- Moving rear edge of a drone's left tail panel; steers in pitch and yaw.
- Datum: hinge axis at the surface's inboard end; x outward, y aft.
- It turns ±25° in a round cove that runs from x -0.8 to 332.8. The cove's radius is 8.2 mm inboard and 5.8 mm outboard.
- Trailing edge in line with the panel's: y 59 inboard, 54 outboard.
- Hinge: 2 mm steel wire through the full length, in brass bushes 3.5 x 6 at both ends and beside the panel's middle lug. That lug is 12 mm wide, centred at x 166.
- Horn: a 2 mm aluminium tab let in from below at x 77, from y 6 to 26. The pushrod pulls up to 12 N, 26 mm below the axis.
- Weight behind the hinge invites flutter, so keep it light.
- 60 a year.

Lightness rules, so this is a hollow with a 0.9 mm skin, sintered in PA12. A solid one would be heavy just where it hurts.

The nose is round about the hinge axis, 7.4 mm in radius inboard and 5.0 mm outboard. It keeps a 0.8 mm gap to the cove at every angle.

Loose powder left inside would be weight in the wrong place. So both ends are open, the two ribs are only rims, and eight holes of 4 to 6 mm in the nose let in a brush and an air lance. The cove hides them.

Solid blocks remain where load enters: round the three bushes and round the horn's slot, which takes 12 x 26 = 312 N mm from the pushrod. A notch 13 mm wide clears the middle lug by 0.5 mm each side. The wire's hole is 3 mm, so the wire bears only in the brass.

CAD program (build123d, mm):

```python
"""Left ruddervator. Its inboard end, the brief's x 0, lies at x 76 here; y and z run from the hinge axis."""

from collections import namedtuple
from functools import cache
from build123d import *

Foil = namedtuple("Foil", "nose chord thick camber drop")  # drop: fall from nose to trailing edge
Flap = namedtuple("Flap", "foil x0 x1 y z travel horn_x")  # a control surface and its hinge line
SKIN = 0.9  # wing and tail
RIB = 1
BOND = 0.3  # on the diameter of a bonded seat
REAMED = 0.03  # on the diameter of a hinge bush's bore
TRAILING_EDGE = 1
TAIL_ROOT = 54
TAIL_TIP = 425
TAIL_ROOT_FOIL, TAIL_TIP_FOIL = Foil(810, 205, 0.12, 0, 0), Foil(880, 130, 0.09, 0, 0)
TAIL_RIBS = (172, 242, 300, 360)
WIRE_D = 2
LUG = 12
KNUCKLE = 8
HINGE_BUSH, WIRE_WAY = (3.5, WIRE_D + REAMED, 6), 3  # the wire bears only in brass bushes, which are bonded while a straight waxed wire holds them in line
FLAP_RIM, NOTCH_GAP = 0.8, 0.5  # what is left of a surface's ribs and end walls; its play beside the middle hinge
LINK_THICK = 2
HORN_TAB = (6, 26, 1)  # from, to and height, from the hinge


def blend(a, b, t):
    return Foil(*(p + (q - p) * t for p, q in zip(a, b)))


def tail_foil(x):
    return blend(TAIL_ROOT_FOIL, TAIL_TIP_FOIL, (x - TAIL_ROOT) / (TAIL_TIP - TAIL_ROOT))


def skins(foil, y):
    """Lower and upper surface of a NACA four-digit section at y, from its mean line at 30% of the chord."""
    u = max(0, (y - foil.nose) / foil.chord)
    arch = u * (0.8 - u) / 0.16 if u < 0.4 else (0.2 + u * (0.8 - u)) / 0.36
    mean = foil.camber * foil.chord * (arch - 0.9375) - foil.drop * (u - 0.3)
    half = 5 * foil.thick * foil.chord * (0.2969 * u ** 0.5 - 0.126 * u - 0.3516 * u ** 2 + 0.2843 * u ** 3 - 0.1036 * u ** 4)
    half += u * min(TRAILING_EDGE, foil.chord / 40) / 2
    return mean - half, mean + half


def thickness(foil, y):
    low, high = skins(foil, y)
    return high - low


def room_end(foil, inset):
    """Where the room inside a section runs out toward the trailing edge."""
    y = foil.nose + foil.chord
    while inset > 0 and thickness(foil, y) < 2 * inset + 1.5:
        y -= 0.5
    return y


X, Y, Z = Vector(1, 0, 0), Vector(0, 1, 0), Vector(0, 0, 1)


def spot(x, y, z, up=Z):
    """A place whose z points along up, with its y aft (or upright, where z lies along the flight path)."""
    across = Y.cross(up)
    return Plane((x, y, z), x_dir=across if across.length > 0.1 else Z.cross(up), z_dir=up).location


def raised(places, by):
    return [place * Pos(0, 0, by) for place in places]


RUDDERVATOR = Flap(tail_foil, 76, 408, 956, 0, 25, 153)
RUDDERVATOR_LUG = TAIL_RIBS[1]


def surface_knuckles(flap, lug):
    """The mouths of the surface's three hinge bushes, about the hinge line."""
    return [spot(flap.x0, 0, 0, -X), spot(lug + LUG / 2 + NOTCH_GAP, 0, 0, -X), spot(flap.x1, 0, 0, X)]


UP = (Align.CENTER, Align.CENTER, Align.MIN)
CUT = Mode.SUBTRACT


def post(places, d, z0, z1, mode=Mode.ADD):
    """A cylinder from z0 to z1 at each place."""
    with Locations(*raised(places, min(z0, z1))):
        Cylinder(d / 2, abs(z1 - z0), align=UP, mode=mode)


def pad(places, size, z0, z1, mode=Mode.ADD, radius=0):
    """A block of size[0] by size[1] from z0 to z1 at each place."""
    with BuildSketch(*(Plane(place) for place in raised(places, min(z0, z1)))) as plan:
        RectangleRounded(*size[:2], radius) if radius else Rectangle(*size[:2])
    extrude(plan.sketch, abs(z1 - z0), mode=mode)


def socket(places, d, depth, lead=0.6):
    """A bore under each place, with a lead-in at its mouth."""
    with BuildPart() as tool:
        with BuildSketch(Plane.XZ):
            Polygon((0, 1), (0, -depth), (d / 2, -depth), (d / 2, -lead), (d / 2 + lead + 0.2, 0.2), (d / 2 + lead + 0.2, 1), align=None)
        revolve(axis=Axis.Z)
    add([tool.part.moved(place) for place in places], mode=CUT)


def nose_radius(flap, x):
    return thickness(flap.foil(x), flap.y) / 2


def bush_seats(mouths):
    socket(mouths, HINGE_BUSH[0] + BOND, HINGE_BUSH[2], 0.3)


def flap_skin(flap, inset=0, end=0):
    """A control surface with a round nose, about its hinge line."""
    wires = []
    for x in (flap.x0 + end, flap.x1 - end):
        foil = flap.foil(x)
        ys = [flap.y + (room_end(foil, inset) - flap.y) * k / 4 for k in range(5)]
        low, high = ([Vector(x, y - flap.y, skins(foil, y)[side] - flap.z + inset * (1 - 2 * side)) for y in ys] for side in (0, 1))
        nose = (low[0] + high[0]) / 2 - Y * (nose_radius(flap, x) - inset)
        wires.append(Wire([Edge.make_spline(high, parameters=list(range(5))), Edge.make_line(high[-1], low[-1]),
                           Edge.make_spline(low[::-1], parameters=list(range(5))), Edge.make_three_point_arc(low[0], nose, high[0])]))
    return Solid.make_loft(wires, ruled=True)


def surface_blocks(flap, lug, tab):
    """The solid seats of a surface's horn and hinge bushes, taken out of a room."""
    pad(tab, (LINK_THICK + 4, HORN_TAB[1] - HORN_TAB[0] + 4), -20, 20, CUT)
    pad([Pos(lug + (KNUCKLE - 3) / 2, -10, 0)], (LUG + 2 * NOTCH_GAP + KNUCKLE + 3, 32), -20, 20, CUT)
    pad([Pos(x, -10, 0) for x in (flap.x0, flap.x1)], (2 * KNUCKLE, 28), -20, 20, CUT)


def control_surface(flap, spans, lug):
    """One hollow from end to end, for brush and air lance to clear of powder: both ends are open, the ribs are only rims, and the nose has a row of holes, hidden in the cove."""
    tab = [Pos(flap.horn_x, (HORN_TAB[0] + HORN_TAB[1]) / 2, HORN_TAB[2])]
    bays = sorted((flap.x0, *spans, lug, flap.x1))
    with BuildPart() as room:
        add(flap_skin(flap, SKIN, 2 * SKIN))
        pad([Pos(x, 0, 0) for x in spans], (RIB, 200), -20, 20, CUT)
        surface_blocks(flap, lug, tab)
    with BuildPart() as passage:
        add(flap_skin(flap, SKIN + FLAP_RIM, -1))
        surface_blocks(flap, lug, tab)
    with BuildPart() as surface:
        add(flap_skin(flap))
        add(room.part, mode=CUT)
        add(passage.part, mode=CUT)
        for x in (a + (b - a) * k / 3 for a, b in zip(bays, bays[1:]) for k in (1, 2)):
            post([spot(x, 0, 0, -Y)], round(0.8 * nose_radius(flap, x)), 0, 20, CUT)
        pad([Pos(lug, -10, 0)], (LUG + 2 * NOTCH_GAP, 28.4), -20, 20, CUT)
        post([spot(0, 0, 0, X)], WIRE_WAY, flap.x0 - 1, flap.x1 + 1, CUT)
        socket([spot(x, 0, 0, -X) for x in (lug - LUG / 2 - NOTCH_GAP - 3, flap.x1 - KNUCKLE)], WIRE_WAY, 1.5, 1.2)
        bush_seats(surface_knuckles(flap, lug))
        pad(tab, (LINK_THICK + BOND, HORN_TAB[1] - HORN_TAB[0] + BOND), -20, 0, CUT)
    return surface.part


@cache
def make_left_ruddervator():
    return control_surface(RUDDERVATOR, (200, 325), RUDDERVATOR_LUG)


result = make_left_ruddervator()
```
